A pin of 50 mm joins a robot's push link to a fork on its forearm. The pin has a shoulder, and between this and one ear of the fork stands a stack of sleeves and bearing rings. The part wanted here closes that ear and pulls the pin, so that the stack is clamped.

- Ear: 50 mm bore, with a faced seat of 70 mm round its mouth.
- The pin ends 6 mm below that seat and has an M10 thread, 23 mm deep, in its centre.
- Clamping force: about 30 kN, held through vibration.
- The outside must be smooth for wash-down.
- One a robot, 400 a year.

The pull has to go from a screw in the middle to a ring round the bore, so the part is a thick disc. It is turned from C45 bar in two chuckings.

The rim is 66 mm across and 9 mm thick and sits inside the 70 mm seat. It bears on about 1,300 mm², so 30 kN make only 23 MPa on the ear. A spigot of 49.6 mm enters the bore loosely and centres the disc. It also thickens the middle to 14 mm, where the screw bends it.

The spigot is 5 mm long and the pin ends 6 mm down. The 1 mm left over matters: if the cap touched the pin, the screw would clamp those two together and leave the stack loose. A countersunk hole takes an M10 screw flush with the outside.

The model, in CadQuery:

```python
"""Link cap."""

import cadquery as cq

LEAD_IN = 0.8

CAP_T = 9
LINK_CAP_SPIGOT = 5
LINK_CAP = [
    (5.5, -LINK_CAP_SPIGOT),
    (24, -LINK_CAP_SPIGOT),
    (24.8, LEAD_IN - LINK_CAP_SPIGOT),
    (24.8, 0),
    (33, 0),
    (33, CAP_T - 1),
    (32, CAP_T),
    (11.2, CAP_T),
    (5.5, CAP_T - 5.7),
]  # countersunk for ISO 10642 M10

result = cq.Workplane("XZ").polyline(LINK_CAP).close().revolve(360, (0, 0, 0), (0, 1, 0))
```
